- Joins two rubber dampers of a small camera gimbal to the aircraft that carries it; one on each side.
- Datum: the line through both dampers, at its middle; x outward, y along the line.
- Dampers: at y ±21.75, necks Ø4, made for a plate 1.5 thick; they bear on a ring of Ø6.5.
- Aircraft: M2 screws at x 6.5, y ±7.5.
- Room: nothing beyond x 12; a swinging arm passes 3.2 below.
- Load: up to 18 N up or down at one damper, when a hand pushes the camera.
- Outdoors, dry. 2,000 a year.

Everything this piece does lies in one plane, so it is a flat laser-cut blank without bends. The dampers' necks set the thickness at 1.5 mm. The eyes are cut Ø3.6, under the neck's 4, so that the rubber is squeezed and can't rattle; a radius of 4 round each eye supports the whole Ø6.5 ring.

The load bends the strip between screw and damper. The weakest section runs through a screw hole: 6.5 mm wide, less 2.2. There 18 N at 14.25 mm gives 257 N·mm over 1.61 mm³, or 159 MPa. The damper also stands 6.5 mm beside the screws' line, which twists the section with 117 N·mm: about 46 MPa of shear, and √(159² + 3 · 46²) = 178 MPa in all. 5052-H32 typically yields at about 195, but only some 160 is guaranteed, so a wing from a soft sheet can stay bent. The blank must therefore be cut from 6061-T6, which yields at 240 or more: 240 / 178 leaves a factor of 1.3, and without bends the harder alloy does no harm. The outer edge stands at x 9, which leaves 1.4 mm beside the hole. Outside and inside corners are rounded to 1.6.

The part in build123d (millimetres):

```python
"""Wing."""

import math
from build123d import *

CORNER = 1.6
DAMPER_FRONT = -4.5
DAMPER_REAR = 39
PLATE_T = 1.5
EYE_R = 4
EYE_D = 3.6
WING_HALF = (DAMPER_REAR - DAMPER_FRONT) / 2
WING_TIP, WING_TIP_HALF, WING_ROOT = 9, 11.5, (3.4, 20.3)  # from the dampers' line and the wing's middle
WING_WAIST = (2.5, 11)
CARRIER_HOLES, CARRIER_HOLE_D = [(6.5, -7.5), (6.5, 7.5)], 2.2  # M2, 15 apart; 48 across to those of the other side's wing


def corners(sketch, inside=None):
    """The sharp corners of the sketch that is being drawn: all, the inside ones or the outside ones."""
    face, found = sketch.face(), []
    for vertex in face.outer_wire().vertices():
        at = Vector(vertex)
        ways = [e.tangent_at(t) * (1 - 2 * t) for e in face.outer_wire().edges() for t in (0, 1) if (e.position_at(t) - at).length < 1e-5]
        middle = ways[0] + ways[1]
        if middle.length > 0.02 and inside in (None, not face.is_inside(at + middle.normalized() * 0.02)):
            found.append(vertex)
    return found


def tangent(point, centre, radius, side):
    """Where a line from the point touches a circle."""
    away = Vector(point) - Vector(centre)
    touch = Vector(centre) + away.normalized().rotate(Axis.Z, side * math.degrees(math.acos(radius / away.length))) * radius
    return touch.X, touch.Y


def wing_outline():
    eye = (0, WING_HALF)
    with BuildSketch() as sketch:
        Polygon((WING_WAIST[0], 0), (WING_TIP, 0), (WING_TIP, WING_TIP_HALF), WING_ROOT, eye, tangent(WING_WAIST, eye, EYE_R, -1), WING_WAIST, align=None)
        with Locations(eye):
            Circle(EYE_R)
        mirror(about=Plane.XZ)
        fillet(corners(sketch), CORNER)
    return sketch.sketch


with BuildPart() as wing:
    extrude(wing_outline(), amount=PLATE_T, dir=(0, 0, 1))
    with Locations((0, -WING_HALF), (0, WING_HALF)):
        Hole(EYE_D / 2)
    with Locations(CARRIER_HOLES):
        Hole(CARRIER_HOLE_D / 2)

result = wing.part
```
